Hot-swap drives ride in trays. This part joins a 2.5-inch drive to the tray's plastic front and runs in the bay's guides. Datum: x from the bay's middle, y back from the server's front, z up from its underside, in mm.

- Drive: x -7 to 8, y 16 to 116.45, z 7.8 to 77.7. M3 threads in its face at x -7: y 25.85 and 102.45, z 11.9 and 73.6.
- The next drive's face lies at x -9.
- Guides: floor at z 5, ceiling at z 80.5; 2 high ribs leave a channel from x -8.25 to 4.75.
- Plastic front: its back is at y 12, with screw bosses at x 0, z 28 and 55. A lever moves through it below z 17.
- Cooling air enters through the front.
- Up to 230 N along y if a plug sticks.
- It must find the guides by itself and earth the drive.
- 24,000 a year.

Only 2 mm separates this drive from the next, and the frame has to fit between them. A 1 mm galvanised wall takes half of that, so the four drive screws sit flush in countersinks; a pan head, 2.4 mm high, would foul the neighbour.

The wall is folded at top and bottom into flanges 12.4 mm wide. They run in the 13 mm channel with 0.3 mm of play above and below. Their rear corners are cut back 3 mm over 8 mm to lead the tray in.

A tab at y 12 takes the two screws of the plastic front. It starts at z 18, above the lever, and has eight air holes. If a plug sticks, the section through these holes sees about 230 x 4.4 / 6.68 = 151 MPa, and the bend into the wall sees more: 230 x 7.5 / 9.95 + 230 / 59.7 = 177 MPa. The grade, DX51D, has no guaranteed yield strength, so that needs a test. A large window in the wall saves weight.

At 24,000 a year a progressive die pays.

The model, in CadQuery:

```python
"""Tray frame. Carries the drive by its four bottom holes."""

import cadquery as cq

T, R = 1.0, 1.0
TURN = T + R                                    # from a flange's outer face to the end of its bend
CLEAR_D, SINK_D, SINK_CONE = 3.3, 5.7, 120      # clearance hole for all screws, countersink for the drive's
MID = 42.75                                     # middle height of the drive
BAY_Z = (5, 80.5)
BAY_PLAY = 0.3
GUIDE_Y = (2.5, 115.5)
DRIVE, DRIVE_Y, DRIVE_X = (15, 100.45, 69.85), 16, -7
DRIVE_HOLES = [(DRIVE_Y + DRIVE[1] - a, MID + s * 61.72 / 2) for a in (14, 90.6) for s in (-1, 1)]
TRAY_HALF = 8.2
BEZEL_Y = (-3, 12)
BEZEL_SCREWS = (28, 55)
HEEL_STOP = 17
TRAY_Z = (BAY_Z[0] + BAY_PLAY, BAY_Z[1] - BAY_PLAY)
SIDES = (1, -1)


def pairs(points):
    """Each point and its mirror image on the left side."""
    return [(s * x, y) for s in SIDES for x, y in points]


def block(xs, ys, zs):
    """A box between two limits on each axis."""
    return cq.Workplane("XY", origin=(xs[0], ys[0], zs[0])).box(
        xs[1] - xs[0], ys[1] - ys[0], zs[1] - zs[0], centered=False
    )


# x and tab are the outer faces of the web and the front tab
x, tab, edge, end, (low, high) = DRIVE_X - T, BEZEL_Y[1], 4.4, GUIDE_Y[1], TRAY_Z

# channel: web with a flange below and above
channel_y = (tab + TURN, end)
inside = block((x + T, edge), channel_y, (low + T, high - T)).edges("|Y and <X").fillet(R)
frame = block((x, edge), channel_y, (low, high)).edges("|Y and <X").fillet(TURN).cut(inside)

# lead-in
lead_in = (
    cq.Workplane("XY", origin=(0, 0, low))
    .polyline([(edge, end - 8), (edge, end), (edge - 3, end)])
    .close()
    .extrude(high - low)
)
frame = frame.cut(lead_in)

# front tab, bent from the web
tab_z = (HEEL_STOP + 1, high - TURN - 0.5)
tab_y = (tab, tab + T / 2 + 4)
tab_end = TRAY_HALF - 0.2
inside = block((x + T, tab_end), (tab + T, tab_y[1]), tab_z).edges("|Z and <X and <Y").fillet(R)
front = block((x, tab_end), tab_y, tab_z).edges("|Z and <X and <Y").fillet(TURN).cut(inside)
frame = frame.union(front)

# openings and bezel screw holes in the tab
tab_plane = cq.Workplane("XZ", origin=(0, tab + T / 2, 0))
openings = (
    tab_plane.pushPoints(pairs([(2.6, z) for z in (35, 41.5, 48, 66.7)]))
    .rect(3.6, 4.9)
    .extrude(2 * T, both=True)
)
screws = tab_plane.pushPoints([(0, z) for z in BEZEL_SCREWS]).circle(CLEAR_D / 2).extrude(T, both=True)
frame = frame.cut(openings).cut(screws)

# window in the web
window = block((x - T, x + 2 * T), (36, 94), (MID - 20, MID + 20)).edges("|X").fillet(5)
frame = frame.cut(window)

# countersunk drive holes, from the outer face of the web
frame = (
    frame.copyWorkplane(cq.Workplane("ZY", origin=(x, 0, 0)))
    .pushPoints([(z, y) for y, z in DRIVE_HOLES])
    .cskHole(CLEAR_D, SINK_D, SINK_CONE)
)

result = frame
```
